Please design the upper housing of a hanging insect trap. It shelters the electronics and carries everything below. Datum: centre of its bottom joint face, y to the rear.

- Twine, 2 to 3 mm, front and rear: 125 N in all.
- Tier below: rim 107.1 mm from the axis. Two hooks per side, ±72.5 mm from its middle, 12 mm wide and tall, inner face 104.8 mm out, barbs inward to 103.5 mm at height 7.5 mm.
- Deck entering from below: 98.7 mm from axis to face, corner centres at 81 mm, wall up to height 31.4 mm. Its soft seal runs 101.2 mm out and needs pressing at 1.5 mm below datum. M3 insert heads face down at x ±72.5, y ±86, height 13.4 mm.
- Leads inside: a loop that lets the deck come 120 mm out.
- Roof: solar panel, 80 mm square. Its leads come out at x -22, y 22 mm, and their plug needs an 8 mm hole.
- Rear: two M12 panel units.

Full sun, spray, -10 to 55 °C, IP65. 2,000 a year.

Sun and spray suggest ASA, and the catches, bosses and lugs in one shell suggest moulding. Walls are 2.2 mm, with about 1° of draft outside.

Each lug is a shelf on four gussets with a 6 mm eye. A pad thickens the shelf to 4.5 mm there, and 4.5 mm is left outside the eye for 62.5 N. A slide forms the underside.

At each hook the flange has a 12.8 mm slot and a catch 6.8 mm high that leans 25°, with a cheek on either side. The barb laps it by 1 mm.

The wall ends in an unbroken tongue, 1.4 mm wide, that presses the seal. Four grooves front and rear bring a floor down over the deck screws, so the insert bosses are only about 20 mm long.

The roof slopes at 21° to shed water. Its ribs end 40.5 mm from the axis and frame the panel. A collar under the 8 mm hole takes a grommet. The two 12.2 mm ports sit under the rear lug, which shelters them.

The part in build123d (millimetres):

```python
"""Hood."""

from functools import cache
from math import atan2, cos, degrees, radians, tan
from build123d import *

CORNER = 81  # centres of the upright corners
WALL = 2.2
DRAFT = 1
SLIM_DRAFT = 0.6
SIDES = (0, 90, 180, 270)
OPEN_SIDES = (90, 270)
BLIND_SIDES = (0, 180)
HOOK_AT = 72.5  # from the middle of a side
BARB = 1  # how far a barb laps its catch
BARB_BACK = 25  # degrees by which barb and catch lean off square
CHAMBER_HOOK_HALF = 6
HOOD_HALF = 101.4
EAVES_Z, SHOULDER_R = 108.5, 19
HOOD_H, TOP_HALF, TOP_R = 130, 45, 8  # the hipped roof's flat top
FLANGE_HALF, FLANGE_T, LIP_H = 111, 2.2, 2
STEP_HALF, STEP_H = 104.5, 5.3
SEAL_HALF, TONGUE_W, TONGUE_H, MOUTH_H = 101.2, 1.4, 1.5, 3.4  # the wall ends in a tongue that presses the deck's seal
CATCH_H = 6.8
HOOD_CHEEK_T, HOOD_CHEEK_H = 2.2, 12
CHEEK_BAR_HALF, CHEEK_BAR_OUT = 9.5, 111.4  # the flat bar on the flange's edge that ties each pair of cheeks
GROOVE_W, GROOVE_Z, GROOVE_BACK, GROOVE_EDGE_R = 10, 36.5, 75, 1.2
BAND_HALF, BAND_OUT, BAND_UP, BAND_RELIEF = 7, 2.6, 1, 1
CREST_HALF, CREST_END, CREST_UP = 10.5, 71, 6.3
LUG_HALF, LUG_Z, LUG_OUT, LUG_T, LUG_FOOT, LUG_R = 39.5, 87.5, 120.5, 2.5, 54, 5
GUSSET_AT, GUSSET_FOOT, GUSSET_T = 12.5, 74, 1.6
EYE_D, EYE_AT = 6, 113
EYE_PAD = 2  # by which the shelf is thicker on top, between the short gussets
PORT_D, PORT_AT, PORT_Z = 12.2, 22, 60  # switch and charging socket in the rear wall
PANEL_W = 80
PANEL_LEAD_D = 8
PANEL_LEAD_AT = (-22, 22)
GLAND_D = 11
GLAND_H = 6
DECK_Z = 1.4  # its top face in the hood
HOLE_D = 3.4
TOWER_AT, TOWER_H = 86, 12
INSERT_D = 4.4
INSERT_L = 5.7
INSERT_HEAD_T = 0.7
INSERT_HOLE, INSERT_BOSS_D = INSERT_D - 0.5, 2 * INSERT_D  # with its draft, the hole is 0.37 to 0.5 under the knurl
HOOK_PLACES = [Rot(0, 0, a) * Pos(0, s * HOOK_AT) for a in SIDES for s in (-1, 1)]
GROOVE_PLACES = [Rot(0, 0, a) * Pos(0, s * HOOK_AT) for a in OPEN_SIDES for s in (-1, 1)]
TOWERS = [(x * HOOK_AT, y * TOWER_AT) for x in (-1, 1) for y in (-1, 1)]


def lean(height, angle=DRAFT):
    return height * tan(radians(angle))


def turned(angles):
    return [Rot(0, 0, a) for a in angles]


def outline(half, z=0):
    """The plan of a tier."""
    with BuildSketch(Plane.XY.offset(z)) as plan:
        RectangleRounded(2 * half, 2 * half, half - CORNER)
    return plan.sketch


def oblong(length, width, x=0, y=0, z=0, radius=0):
    with BuildSketch(Plane.XY.offset(z)) as plan:
        with Locations((x, y)):
            RectangleRounded(length, width, radius) if radius else Rectangle(length, width)
    return plan.sketch


def profile(points, plane=Plane.XZ):
    with BuildSketch(plane) as section:
        with BuildLine():
            Polyline(*points, close=True)
        make_face()
    return section.sketch


def fin(points, half, z, angle=DRAFT):
    """A rib, hook or cheek on the +x side, from its (x, z) profile. It is 2 * half wide at height z and narrows upward."""
    low, high = min(p[1] for p in points) - 1, max(p[1] for p in points) + 1
    wide, narrow = half + lean(z - low, angle), half + lean(z - high, angle)
    with BuildPart() as part:
        extrude(profile(points), amount=max(wide, narrow) + 1, both=True)
        extrude(profile([(-wide, low), (wide, low), (narrow, high), (-narrow, high)], Plane.YZ), amount=200, both=True, mode=Mode.INTERSECT)
    return part.part


def post(d, z0, z1, angle=SLIM_DRAFT):
    """A drafted boss or core pin that stands on z0 and is d across at its free end z1."""
    root = d / 2 + lean(abs(z1 - z0), angle)
    with BuildPart() as part:
        revolve(profile([(0, z0), (root, z0), (d / 2, z1), (0, z1)]), Axis.Z)
    return part.part


def hood_face(z):
    return HOOD_HALF - lean(z - STEP_H)


EAVES_HALF = hood_face(EAVES_Z)
ROOF_PITCH = degrees(atan2(HOOD_H - EAVES_Z, EAVES_HALF - TOP_HALF))
PANEL_STOP = PANEL_W / 2 + 0.5  # where the four roof ribs end


def roof(x, inset=0):
    """Height of a roof slope at x from the axis, or of a face inset below it."""
    return EAVES_Z + lean(EAVES_HALF - x, ROOF_PITCH) - inset / cos(radians(ROOF_PITCH))


def hood_tub(inset):
    eaves, top = roof(EAVES_HALF - inset, inset), TOP_HALF - lean(inset, ROOF_PITCH / 2)
    with BuildPart() as tub:
        loft([outline(hood_face(0) - inset), outline(hood_face(eaves) - inset, eaves), oblong(2 * top, 2 * top, z=HOOD_H - inset, radius=TOP_R)], ruled=True)
        fillet(tub.edges().filter_by(lambda e: abs(e.center().Z - eaves) < 0.01), SHOULDER_R - inset)
    return tub.part


def hood_band(out, up, inset):
    """The raised band that runs up a side, over the shoulder and up the roof."""
    end, edge = PANEL_STOP + inset, EAVES_HALF + out
    with BuildPart() as band:
        add(fin([(end - lean(HOOD_H), 0), (hood_face(0) + out, 0), (edge, roof(edge, -up)), (TOP_HALF, roof(TOP_HALF, -up)), (end, roof(TOP_HALF, -up))], BAND_HALF - inset, EAVES_Z / 2, SLIM_DRAFT))
        fillet(band.edges().filter_by(Axis.Y).sort_by_distance((edge, 0, roof(edge, -up)))[0], SHOULDER_R + out)
        if not inset:
            fillet(band.edges().filter_by(lambda e: abs(e.center().Y) > 1 and e.center().Z > 1 and e.center().X > TOP_HALF), 0.8)
    return band.part


def hood_crest(inset):
    """The hollow rib on the front and rear slopes of the roof, on the +x side."""
    near, far, low, up = PANEL_STOP + inset, CREST_END - inset, EAVES_Z - inset, inset - CREST_UP
    with BuildPart() as crest:
        add(fin([(near - 0.5, low), (far + 0.5, low), (far, roof(far, up)), (TOP_HALF + 2, roof(TOP_HALF + 2, up)), (near, roof(TOP_HALF + 2, up))], CREST_HALF - inset, HOOD_H, 2))
        if not inset:
            fillet(crest.edges().filter_by(lambda e: e.center().Z > low + 1), 1.2)
    return crest.part


def hood_groove(grow):
    """One of the four deep grooves, on the +x side. Its floor drains outward."""
    top, back, floor = HOOD_H + 3, GROOVE_BACK - grow, GROOVE_Z - grow
    with BuildPart() as groove:
        add(fin([(back, floor + 1), (FLANGE_HALF, floor - 0.4), (FLANGE_HALF, top), (back - lean(top - floor), top)], GROOVE_W / 2 + grow, GROOVE_Z, -DRAFT))
        fillet(groove.edges().filter_by(lambda e: e.center().Z < top - 1 and e.center().X < FLANGE_HALF - 1), 1 + grow)
    return groove.part


def lug_section(x, grow, foot):
    """The cross-section of a lug at x, shrunk or grown, reaching down to foot."""
    half, top = LUG_HALF + grow, LUG_Z + grow
    with BuildSketch(Plane.YZ.offset(x)) as section:
        with BuildLine():
            Polyline((-half, top), (half, top), (half + lean(top - foot), foot), (-half - lean(top - foot), foot), close=True)
        make_face()
        fillet(section.vertices().group_by(Axis.Y)[-1], LUG_R + grow)
    return section.sketch


@cache
def hood_lug():
    """A hanging lug on the +x side: a shelf with two long and two short gussets."""
    root, under = hood_face(LUG_Z) - 1, LUG_Z - LUG_T
    with BuildPart() as lug:
        extrude(lug_section(root, 0, LUG_FOOT - 5), amount=LUG_OUT - root, dir=(1, 0, 0))
        loft([lug_section(root, -LUG_T, LUG_FOOT - 6), lug_section(LUG_OUT, lean(LUG_OUT - root) - LUG_T, LUG_FOOT - 6)], ruled=True, mode=Mode.SUBTRACT)
        extrude(profile([(root, LUG_FOOT - 2), (LUG_OUT, under), (LUG_OUT, LUG_Z), (root, LUG_Z)]), amount=2 * LUG_HALF, both=True, mode=Mode.INTERSECT)
    with BuildPart() as gusset:
        extrude(profile([(root, GUSSET_FOOT - 1), (LUG_OUT - 2, under + 1), (root, under + 1)]), amount=GUSSET_T, both=True)
        thin = GUSSET_T / 2 - lean(LUG_OUT - root, SLIM_DRAFT)
        extrude(profile([(root, -GUSSET_T / 2), (LUG_OUT, -thin), (LUG_OUT, thin), (root, GUSSET_T / 2)], Plane.XY), amount=HOOD_H, both=True, mode=Mode.INTERSECT)
    with BuildPart() as whole:
        add(lug.part)
        with Locations((0, -GUSSET_AT), (0, GUSSET_AT)):
            add(gusset.part)
        with BuildSketch(Plane.YZ.offset(root)):
            with Locations((0, LUG_Z)):
                Trapezoid(2 * (GUSSET_AT + 3 * EYE_PAD), EYE_PAD, 20, align=(Align.CENTER, Align.MIN))
        extrude(amount=LUG_OUT - root)
        chamfer(whole.edges().group_by(Axis.Z)[-1].sort_by(Axis.X)[-1], 0.8)
        with Locations((EYE_AT, 0, LUG_Z + EYE_PAD)):
            CounterSinkHole(EYE_D / 2, EYE_D / 2 + 0.5, 3 * LUG_T, 90)
    return whole.part


@cache
def hood_room():
    """The hollow of the hood, with the bosses for the deck's inserts and the collar of the panel's lead hole left standing."""
    with BuildPart() as room:
        add(hood_tub(WALL))
        with Locations(*turned(OPEN_SIDES)):
            add(hood_crest(WALL))
        with Locations(*turned(BLIND_SIDES)):
            add(hood_band(BAND_RELIEF - WALL, BAND_UP - WALL, WALL))
        with Locations(*GROOVE_PLACES):
            add(hood_groove(WALL), mode=Mode.SUBTRACT)
        # the mouth clears the bands' hollows, and its cone leads the deck in
        mouth = SEAL_HALF - TONGUE_W / 2
        loft([outline(mouth), outline(mouth - lean(MOUTH_H), MOUTH_H), outline(mouth - 2, MOUTH_H + 2)], ruled=True)
        end, seat = DECK_Z + TOWER_H + INSERT_HEAD_T, DECK_Z + TOWER_H + INSERT_L
        with Locations(*TOWERS):
            add(post(INSERT_BOSS_D, GROOVE_Z - 1, end), mode=Mode.SUBTRACT)
            add(post(INSERT_HOLE, end, seat + 1.2))
            add(post(HOLE_D, seat, GROOVE_Z - WALL - 0.5))
        with Locations(PANEL_LEAD_AT):
            add(post(GLAND_D, HOOD_H - 1, HOOD_H - GLAND_H), mode=Mode.SUBTRACT)
            add(post(PANEL_LEAD_D, HOOD_H - GLAND_H - 1, HOOD_H))
    return room.part


@cache
def make_hood():
    hook_slot, catch_top = 2 * CHAMBER_HOOK_HALF + 0.8, CATCH_H + lean(2 * BARB, BARB_BACK)
    catch = fin([(HOOD_HALF - 1, 1), (STEP_HALF + lean(CATCH_H, SLIM_DRAFT), 1), (STEP_HALF, CATCH_H), (STEP_HALF - 2 * BARB, catch_top), (HOOD_HALF - 1, catch_top)], hook_slot / 2 + 1, 0)
    out = FLANGE_HALF - WALL
    cheek = fin([(HOOD_HALF - 1, 1), (out + 1, 1), (out + 1, STEP_H), (out - 0.3, STEP_H), (out - 0.5, HOOD_CHEEK_H - 4), (out - 3, HOOD_CHEEK_H), (HOOD_HALF - 1, HOOD_CHEEK_H)], HOOD_CHEEK_T / 2, 0)
    bar = fin([(out + 1, -LIP_H), (CHEEK_BAR_OUT, -LIP_H), (CHEEK_BAR_OUT - lean(LIP_H + STEP_H), STEP_H), (out + lean(STEP_H), STEP_H), (out, 1)], CHEEK_BAR_HALF, 0)
    with BuildPart() as rim:
        loft([outline(FLANGE_HALF + 0.1, -LIP_H), outline(FLANGE_HALF, FLANGE_T), outline(STEP_HALF - 0.2, FLANGE_T + 0.3),
              outline(STEP_HALF - 0.3, STEP_H), outline(HOOD_HALF - 1, STEP_H + 0.3)], ruled=True)
        fillet(rim.edges().filter_by(lambda e: abs(e.center().Z - FLANGE_T) < 0.01), 1.8)
        fillet(rim.edges().filter_by(lambda e: abs(e.center().Z - STEP_H) < 0.01), 1)
        extrude(outline(out), amount=-LIP_H, mode=Mode.SUBTRACT)
    with BuildPart() as tongue:
        extrude(outline(SEAL_HALF + TONGUE_W / 2), amount=-TONGUE_H)
        extrude(outline(SEAL_HALF - TONGUE_W / 2), amount=-TONGUE_H, mode=Mode.SUBTRACT)
        fillet(tongue.edges().group_by(Axis.Z)[0], 0.4)
    with BuildPart() as hood:
        add(hood_tub(0))
        with Locations(*GROOVE_PLACES):
            add(hood_groove(0), mode=Mode.SUBTRACT)
        fillet(hood.edges(Select.NEW), GROOVE_EDGE_R)
        with Locations(*turned(BLIND_SIDES)):
            add(hood_band(BAND_OUT, BAND_UP, 0))
        add(rim.part)
        add(tongue.part)
        with Locations(*turned(OPEN_SIDES)):
            add(hood_crest(0))
            add(hood_lug())
        # at each hook of the tier below: a catch, two cheeks with their bar, and a slot through the flange
        with Locations(*HOOK_PLACES):
            add(catch)
            add(bar)
            with GridLocations(0, hook_slot + HOOD_CHEEK_T + 0.2, 1, 2):
                add(cheek)
            with Locations((STEP_HALF + 0.1, 0, 0)):
                Box(out - STEP_HALF - 0.2, hook_slot, FLANGE_T + 1, align=(Align.MIN, Align.CENTER, Align.MIN), mode=Mode.SUBTRACT)
        add(hood_room(), mode=Mode.SUBTRACT)
        # switch and charging socket, sheltered by the rear lug
        with Locations((-PORT_AT, HOOD_HALF, PORT_Z), (PORT_AT, HOOD_HALF, PORT_Z)):
            Cylinder(PORT_D / 2, 5 * WALL, rotation=(90, 0, 0), mode=Mode.SUBTRACT)
    return hood.part


result = make_hood()
```
